Design the element that opens a 3 A, 250 V fuse on a short circuit. Another element deals with overloads. It stands in packed quartz sand in a 7 mm bore. Zero is the outer face of the disc that closes the bore, on the axis.

1. The disc has a slot on the axis, 0.3 × 1.2 mm. Below it the strip is soldered to the fuse's end cap.
2. At the top it is brazed to the inner side of an upright 0.6 mm wire, centred at x = 2.58. The wire's free end is at +10, and a ceramic barrier begins at +12.
3. It must survive 36 A for 0.1 s and 75 A for 0.01 s.
4. At 100 A it should melt in about one 60 Hz cycle, and the arc must go out in the sand.
5. It heats and expands between fixed ends.
6. 2,000,000 a year. Avoid silver, to save cost.

Melting has to start at places that I choose, so the strip has three necks in series, which share the arc voltage. Brass suits them. Copper needs more heat and makes less, so its necks would have to be narrower and harder to punch evenly.

The strip is 0.1 × 0.9 mm, with necks 0.45 mm wide. I estimate melting after 150 A²s at 100 A, or 15 ms, still to be tested. The 75 A surge brings 56 A²s. The 36 A surge comes closer, with 130 A²s, but it lasts 0.1 s, so more of its heat leaves the necks and melting takes more than 150 A²s. That margin is still to be tested too. Round notches form both sides of each neck, and one punch can cut them all, so the width doesn't depend on feed.

The necks are 2.2 mm apart on the bore's axis, with sand all round. Above them the strip steps 2.2 mm sideways to the wire. This offset flexes when the strip expands. The top laps the wire by 1.5 mm, and a 2 mm tab folds flat under the disc for soldering.

CAD program (FreeCAD, mm):

```python
"""Short-circuit strip. Its origin is in the middle of the tab's thickness, 0.05 mm below the brief's zero."""

import FreeCAD as App
import Part
from FreeCAD import Vector
from math import hypot, tan

LENGTH = 38.1
TUBE_L = 36.3
SEAT_Z = 14.2  # top of the barrier, from the outer face of the end cap
WIRE = 0.6
COIL_R = 2.45
KNEE_R = 0.8
TAIL_L = 3.2
TAB_L, FOLD_R = 2, 0.2
LINK_T, LINK_W, TAIL_LAP = 0.1, 0.9, 1.5  # short-circuit strip
JOG_Z, JOG_H = 8.4, 1  # its offset takes up expansion, and puts the necks in the middle of the sand
NECKS, NECK_W, NECK_R, NECK_PITCH = 3, 0.45, 0.9, 2.2  # 150 A2s at 100 A; they open before the overload element from 8 times the rating
DISC_T = 0.3
DISH_H = 0.4
TUBE_Z = (LENGTH - TUBE_L) / 2
WASHER_Z = TUBE_Z - DISC_T
TAB_Z = WASHER_Z + DISH_H - LINK_T / 2
TAIL_X = hypot(COIL_R, KNEE_R)
FLAT_X = TAIL_X - WIRE / 2
STRIP_X = FLAT_X - LINK_T / 2
LINK_H = SEAT_Z - TAIL_L + TAIL_LAP - TAB_Z


def bent_strip(path, thickness, width, radii):
    """A strip along the (x, z) corners of its middle line, with the inside radius of each bend."""
    points = [Vector(x, -width / 2, z) for x, z in path]
    directions = [(b - a).normalize() for a, b in zip(points, points[1:])]
    normals = [Vector(0, 1, 0).cross(d) for d in directions]
    edges, starts, ends = [], [], []
    for offset in (-thickness / 2, thickness / 2):
        last = points[0] + normals[0] * offset
        starts.append(last)
        for i, inside in enumerate(radii):
            corner = points[i + 1]
            u, v = directions[i], directions[i + 1]
            m, n = normals[i], normals[i + 1]
            radius = inside + thickness / 2
            setback = radius * tan(u.getAngle(v) / 2)
            side = 1 if m.dot(v) > 0 else -1  # which side the bend's centre is on
            centre = corner - u * setback + m * (side * radius)
            bend_start = corner - u * setback + m * offset
            bend_middle = centre + (m + n).normalize() * (offset - side * radius)
            bend_end = corner + v * setback + n * offset
            edges.append(Part.LineSegment(last, bend_start).toShape())
            edges.append(Part.Arc(bend_start, bend_middle, bend_end).toShape())
            last = bend_end
        end = points[-1] + normals[-1] * offset
        edges.append(Part.LineSegment(last, end).toShape())
        ends.append(end)
    edges.append(Part.LineSegment(*starts).toShape())
    edges.append(Part.LineSegment(*ends).toShape())
    profile = Part.Face(Part.Wire(Part.sortEdges(edges)[0]))
    return profile.extrude(Vector(0, width, 0))


def link_path(folded):
    """Middle line of the short-circuit strip, from its tab up to the upright wire."""
    tab = [(-TAB_L, 0), (0, 0)] if folded else [(0, -TAB_L)]
    return [*tab, (0, JOG_Z), (STRIP_X, JOG_Z + JOG_H), (STRIP_X, LINK_H)]


folded = True

path = link_path(folded)
strip = bent_strip(path, LINK_T, LINK_W, [FOLD_R for corner in path[1:-1]])
for i in range(NECKS):
    z = JOG_Z / 2 + (i - (NECKS - 1) / 2) * NECK_PITCH
    for y in (-NECK_W / 2 - NECK_R, NECK_W / 2 + NECK_R):
        strip = strip.cut(Part.makeCylinder(NECK_R, 2 * LINK_T, Vector(-LINK_T, y, z), Vector(1, 0, 0)))

result = strip
Part.show(result)
```
